Core of a self-tightening drill chuck: it joins the machine's arbor to the clamping screw and carries the turning sleeve. z runs rearward along the axis.
- Arbor: JT6 taper, 17.17 mm at z = 94, 15.85 mm at z = 68.6.
- Screw: Tr10 × 2, left-hand. Its end moves from z = 48 to 65.5. Its 22.8 mm head must stop at z = 38; 10 mm of the screw must stay in its nut when forward.
- Jaw guide, turning round the body: 23 mm bore, ending at z = 51.
- Sleeve: 36.1 mm bore ahead of its ball race, 28 mm bore from z = 60 to 83.9.
- Between them: 25 balls of 4 mm, centres on a 32.03 mm circle at z = 58.0, bearing at 58°.
- Collar: 26 mm bore, z = 84 to 93, located endwise by the body; its 90° cone-point M5 screw sits at z = 88.5.
- Loads: 14 kN between screw and balls, 12 N·m, 2.5 kN of feed.
- Oil and fine chips; 5,000 a year.

Thread, ball race, journal and taper must share one axis, so I make them in one piece, turned from 16MnCr5. Case-hardening gives a hard race and thread over a tough core. Race, journal, collar seat and taper are then ground in one holding.

The front face at z = 38 stops the screw's head. The nut is 15 mm long, so the forward screw keeps its 10 mm, lead chamfers included, and the rearward one has more. Behind it an 11 mm bore clears the screw up to a floor at z = 66, 0.5 mm past its end. A 16.8 mm relief lets the grinding wheel run out of the taper.

The flange is 35.5 mm across, clear of the sleeve, with a quarter-round race of 2.07 mm radius for the 4 mm balls. The journal is 27.97 mm, for 0.03 mm of play. Its end at z = 84 is the collar's shoulder. The screw's dimple lies 0.1 mm ahead of the screw, which draws the collar onto that shoulder, and leaves about 2.3 mm of wall over the taper.

CAD program (CadQuery, mm):

```python
"""Body."""

from math import radians, tan
import cadquery as cq

FIT = 0.03  # play of ground fits, off the shaft
ROOM = 0.2  # between faces that pass each other
CLEAR = 0.6  # between faces that must never touch
EDGE, FINE_EDGE = 0.5, 0.3  # chamfers of ends and mouths
JOURNAL_D, SHELL_BORE_D, BODY_RACE_Z = 28, 36.1, 56
RACE_R = 2.07
STROKE = 17.5
HEAD_REAR = 20.5
SCREW_D, SCREW_PITCH = 10, 2  # Tr10 x 2 left-hand, ISO 2904; screw and nut are hard, lapped together and run in a film of light oil
SCREW_L = STROKE + SCREW_D  # one diameter stays in the nut when shut
THREAD_ANGLE = 30
CREST_GAP = 0.25
GROOVE_ROOT_W = 0.6
GROOVE_Z = HEAD_REAR + 1.5  # where the screw's groove runs out into the relief
SCREW_END = HEAD_REAR + SCREW_L
GUIDE_REAR = 51
GUIDE_BORE_D = 23
BODY_FRONT, BODY_REAR = HEAD_REAR + STROKE, 94
BOSS_D = GUIDE_BORE_D - CLEAR
FLANGE_D, FLANGE_FRONT = SHELL_BORE_D - CLEAR, GUIDE_REAR + CLEAR
TAPER_D, TAPER_SMALL_D, TAPER_L = 17.17, 15.85, 25.4  # JT6, ISO 239; bears on 80% of the plug gauge
SOCKET_RELIEF_D = 16.8
SOCKET_FLOOR_Z = SCREW_END + STROKE + 0.5  # the open screw ends under the floor, 3.1 short of the arbor
NUT_L, NUT_RELIEF_D = 15, 11
NUT_CORE_D, NUT_ROOT_D = SCREW_D - SCREW_PITCH, SCREW_D + 2 * CREST_GAP
DIMPLE_D, DIMPLE_DRAW = 4.5, 0.1  # 90 degrees; it lies ahead of the set screw, whose point draws the collar onto its shoulder
COLLAR_FRONT = 84
COLLAR_REAR = 93
COLLAR_BORE_D = 26  # it seats against the journal's end
SET_SCREW_Z = (COLLAR_FRONT + COLLAR_REAR) / 2
DIMPLE_R = (COLLAR_BORE_D - FIT - DIMPLE_D) / 2  # of its apex
JAW_ANGLE = 176
COLLAR_ANGLE = 129
NUT_PHASE = 180 + JAW_ANGLE - COLLAR_ANGLE  # the nut's groove lies over the screw's crest
NUT_GROOVE_Z = BODY_FRONT + (GROOVE_Z - BODY_FRONT + SCREW_PITCH * NUT_PHASE / 360) % SCREW_PITCH


def corner(r, z):
    """The corner of a half section that lies at radius r and height z."""
    return cq.selectors.NearestToPointSelector((r, z, 0))


def screw_groove(root_d, root_w, open_d):
    """One left-hand turn of a trapezoidal thread's groove, rising from z = 0."""
    open_w = root_w + abs(open_d - root_d) * tan(radians(THREAD_ANGLE / 2))
    helix = cq.Wire.makeHelix(SCREW_PITCH, SCREW_PITCH, root_d / 2, lefthand=True)
    return (
        cq.Workplane("XZ")
        .polyline([(root_d / 2, -root_w / 2), (open_d / 2, -open_w / 2), (open_d / 2, open_w / 2), (root_d / 2, root_w / 2)])
        .close()
        .sweep(cq.Workplane(obj=helix), isFrenet=True)
    )


journal_r, seat_r, taper_end = (JOURNAL_D - FIT) / 2, (COLLAR_BORE_D - FIT) / 2, BODY_REAR - TAPER_L
groove = screw_groove(NUT_ROOT_D, GROOVE_ROOT_W, NUT_CORE_D - ROOM)
section = (
    cq.Sketch()
    .polygon([
        (NUT_CORE_D / 2, BODY_FRONT), (BOSS_D / 2, BODY_FRONT), (BOSS_D / 2, FLANGE_FRONT), (FLANGE_D / 2, FLANGE_FRONT),
        (FLANGE_D / 2, BODY_RACE_Z), (journal_r, BODY_RACE_Z), (journal_r, COLLAR_FRONT),
        (seat_r, COLLAR_FRONT), (seat_r, BODY_REAR), (TAPER_D / 2, BODY_REAR),
        (TAPER_SMALL_D / 2, taper_end), (SOCKET_RELIEF_D / 2, taper_end), (SOCKET_RELIEF_D / 2, SOCKET_FLOOR_Z),
        (NUT_RELIEF_D / 2, SOCKET_FLOOR_Z), (NUT_RELIEF_D / 2, BODY_FRONT + NUT_L),
        (NUT_CORE_D / 2, BODY_FRONT + NUT_L), (NUT_CORE_D / 2, BODY_FRONT),
    ])
    .vertices(corner(BOSS_D / 2, FLANGE_FRONT)).fillet(EDGE).reset()
    .vertices(corner(NUT_CORE_D / 2, BODY_FRONT)).chamfer((NUT_RELIEF_D - NUT_CORE_D) / 2).reset()
    .vertices(corner(journal_r, BODY_RACE_Z)).fillet(RACE_R).reset()
    .vertices(corner(BOSS_D / 2, BODY_FRONT) + corner(FLANGE_D / 2, FLANGE_FRONT)
              + corner(seat_r, BODY_REAR) + corner(TAPER_D / 2, BODY_REAR)).chamfer(EDGE).reset()
    .vertices(corner(journal_r, COLLAR_FRONT)).chamfer(FINE_EDGE).reset()
)
body = cq.Workplane("XZ").placeSketch(section).revolve(360, (0, 0, 0), (0, 1, 0))
for k in range(-1, NUT_L // SCREW_PITCH + 1):
    body = body.cut(groove.translate((0, 0, NUT_GROOVE_Z + k * SCREW_PITCH)))
# dimple for the collar's set screw
dimple = cq.Solid.makeCone(0, DIMPLE_D, DIMPLE_D, cq.Vector(DIMPLE_R, 0, SET_SCREW_Z - DIMPLE_DRAW), cq.Vector(1, 0, 0))
body = body.cut(cq.Workplane(obj=dimple))

result = body
```
